- Closes the underside of a hand compass, holds a sealed capsule up and carries a rocking lever.
- Datum: dial axis; z = 0 at the compass's underside, which nothing may pass.
- Housing: recess of 24.6 mm radius, 2 mm deep; four M2.5 threads at x, y = ±18.25, faces at z = 2. A slot 5.9 mm wide, running out to x = −31.7, must be closed too.
- Capsule: flat rubber underside at z = 5.2, radius 20.5, with a stiff wall above its edge. The rubber round x = −6 must stay free to move.
- Lever: 5 mm wide, from x = −31 to −4.4. Trunnions 2 mm in diameter, 8.6 mm over their ends, axis at x = −18.4, z = 3.6. It rocks 5.6° and rests on a face at z = 2.
- Load: 20 N down from the capsule.
- Mud, −45 to +70 °C; non-magnetic. 100,000 a year.

The plate has to be stiff, non-magnetic and full of small features, so I die cast it in A380 aluminium and paint it. It is 2 mm thick and fills the recess, with 0.2 mm round its 24.4 mm radius. Four ears reach the screws, and a tab covers the slot.

A ring at 18.4 mm radius rises to z = 5.2 and bears the capsule close to its stiff wall, which leaves the middle free. A lane cut through the ring lets the lever pass. It is 5.6 mm wide at the top and, with 3° of draft, still 5.3 mm at the bottom.

The trunnions drop into upright slots with rounded bottoms, 2.2 mm wide at the trunnions' axis. The capsule's underside closes these slots, so the lever needs no pin or clip. Without draft, the slots' sides and end walls would drag in the die. They have 3°, which opens the slots to 2.4 mm at the top. The countersinks are cast, and 0.6 mm of straight hole remains above each.

The part in FreeCAD (millimetres):

```python
"""Bottom plate."""

import math

import FreeCAD as App
import Part
from FreeCAD import Vector

RIB_DRAFT = 3
SCREW_PITCH = 36.5
EAR_R = 5
SLOT_X, SLOT_W = -31.5, 5.4  # end and width of the tab that fills the housing's slot
PLATE_T = 2
PLATE_R = 24.4
BEARER_R = 18.4
SCREW_HEAD = 4.7
SCREW_HOLE = 2.9
BOOT_Z = 5.2
LEVER_X = -BEARER_R
LEVER_Z = 3.6
TRUNNION_D = 2
TRUNNION_L = 8.6

Z = Vector(0, 0, 1)


def polar(radius, angle):
    """A point in the XY plane from its radius and its angle in degrees."""
    return Vector(radius * math.cos(math.radians(angle)), radius * math.sin(math.radians(angle)), 0)


def drafted(outline, start, end):
    """Extrudes an outline from one height to another, narrowing by the draft.

    The outline is a counterclockwise list of arcs, joined by straight lines where they
    don't meet: (centre, radius, first and last angle of the outward normal). Hollow arcs
    have a negative radius, inner corners a radius of 0.
    """
    inset = abs(end - start) * math.tan(math.radians(RIB_DRAFT))

    def wall(centre, radius, angle):
        return centre + polar(radius, angle) + Z * start, centre + polar(radius - inset, angle) + Z * end

    faces = []
    rims = ([], [])
    for arc, following in zip(outline, outline[1:] + outline[:1]):
        centre, radius, a, b = arc
        first, middle, last = [wall(centre, radius, angle) for angle in (a, (a + b) / 2, b)]
        faces.append(Part.makeLine(*first).revolve(centre, Z, b - a))
        for rim, p, q, r in zip(rims, first, middle, last):
            if (r - p).Length > 1e-6:
                rim.append(Part.Arc(p, q, r).toShape())
        corner = wall(*following[:3])
        if (corner[0] - last[0]).Length > 1e-6:
            faces.append(Part.Face(Part.makePolygon([last[0], corner[0], corner[1], last[1], last[0]])))
            for rim, p, q in zip(rims, last, corner):
                rim.append(Part.makeLine(p, q))
    faces += [Part.Face(Part.Wire(rim)) for rim in rims]
    return Part.Solid(Part.Shell(faces))


def drafted_box(x, length, width, top, bottom):
    """A box centred on (x, 0) that narrows by the draft from top to bottom."""
    inset = (top - bottom) * math.tan(math.radians(RIB_DRAFT))
    l, w = length / 2, width / 2
    box = Part.makeWedge(
        x - l + inset, bottom, -w + inset, -w, x - l,
        x + l - inset, top, w - inset, w, x + l,
    )
    box.rotate(Vector(0, 0, 0), Vector(1, 0, 0), 90)
    return box


def turned(profile):
    """A body of revolution from (radius, height) corners."""
    points = [Vector(r, 0, z) for r, z in profile]
    return Part.Face(Part.makePolygon(points + points[:1])).revolve(Vector(0, 0, 0), Z, 360)


# Ears, with fillets of 1 where they meet the disc
ear_r = EAR_R - 0.3
ear_d = SCREW_PITCH / math.sqrt(2)
to_disc, to_ear = PLATE_R + 1, ear_r + 1
disc_a = math.degrees(math.acos((to_disc**2 + ear_d**2 - to_ear**2) / (2 * to_disc * ear_d)))
ear_a = 180 - math.degrees(math.acos((to_ear**2 + ear_d**2 - to_disc**2) / (2 * to_ear * ear_d)))
tab_a = math.degrees(math.asin(SLOT_W / 2 / PLATE_R))

outline = []
angle = tab_a - 180
for ear in (-135, -45, 45, 135):
    outline += [
        (Vector(0, 0, 0), PLATE_R, angle, ear - disc_a),
        (polar(to_disc, ear - disc_a), -1, ear - disc_a, ear - ear_a),
        (polar(ear_d, ear), ear_r, ear - ear_a, ear + ear_a),
        (polar(to_disc, ear + disc_a), -1, ear + ear_a, ear + disc_a),
    ]
    angle = ear + disc_a
outline += [
    (Vector(0, 0, 0), PLATE_R, angle, 180 - tab_a),
    (polar(PLATE_R, 180 - tab_a), 0, 180 - tab_a, 90),
    (Vector(SLOT_X + 0.5, SLOT_W / 2 - 0.5, 0), 0.5, 90, 180),
    (Vector(SLOT_X + 0.5, 0.5 - SLOT_W / 2, 0), 0.5, 180, 270),
    (polar(PLATE_R, 180 + tab_a), 0, 270, 180 + tab_a),
]
plate = drafted(outline, PLATE_T, 0)

# Ring that bears the capsule
plate = plate.fuse(
    turned([(BEARER_R - 1, PLATE_T), (BEARER_R + 1, PLATE_T), (BEARER_R + 0.8, BOOT_Z), (BEARER_R - 0.8, BOOT_Z)])
).removeSplitter()
plate = plate.makeFillet(
    0.6,
    [
        e
        for e in plate.Edges
        if isinstance(e.Curve, Part.Circle)
        and abs(e.Curve.Center.z - PLATE_T) < 0.01
        and abs(e.Curve.Radius - BEARER_R) < 1.01
    ],
)

# Saddles for the lock lever
x, y = 6 / 2 - 0.8, (TRUNNION_L + 0.6) / 2 - 0.8
saddle = drafted(
    [
        (Vector(LEVER_X + x, y, 0), 0.8, 0, 90),
        (Vector(LEVER_X - x, y, 0), 0.8, 90, 180),
        (Vector(LEVER_X - x, -y, 0), 0.8, 180, 270),
        (Vector(LEVER_X + x, -y, 0), 0.8, 270, 360),
    ],
    PLATE_T,
    BOOT_Z,
)
lane = drafted_box(-PLATE_R / 2, PLATE_R, SLOT_W + 0.2, BOOT_Z, PLATE_T)
# The trunnions' slots have draft on their sides and end walls, and rounded bottoms
slot_z = LEVER_Z - TRUNNION_D / 2
trunnion = drafted_box(LEVER_X, TRUNNION_D + 0.4, TRUNNION_L + 1, BOOT_Z, slot_z)
trunnion = trunnion.makeFillet(
    TRUNNION_D / 2,
    [
        e
        for e in trunnion.Edges
        if abs(e.CenterOfMass.y) < 0.01 and abs(e.CenterOfMass.z - slot_z) < 0.01
    ],
)
plate = plate.fuse(saddle).removeSplitter().cut(lane).cut(trunnion)

hole_r, head_r = SCREW_HOLE / 2, (SCREW_HEAD + 1) / 2
for x in (-SCREW_PITCH / 2, SCREW_PITCH / 2):
    for y in (-SCREW_PITCH / 2, SCREW_PITCH / 2):
        plate = plate.cut(Part.makeCylinder(hole_r, PLATE_T, Vector(x, y, 0)))
        plate = plate.cut(Part.makeCone(head_r, hole_r, head_r - hole_r, Vector(x, y, 0)))

result = plate.removeSplitter()
Part.show(result)
```
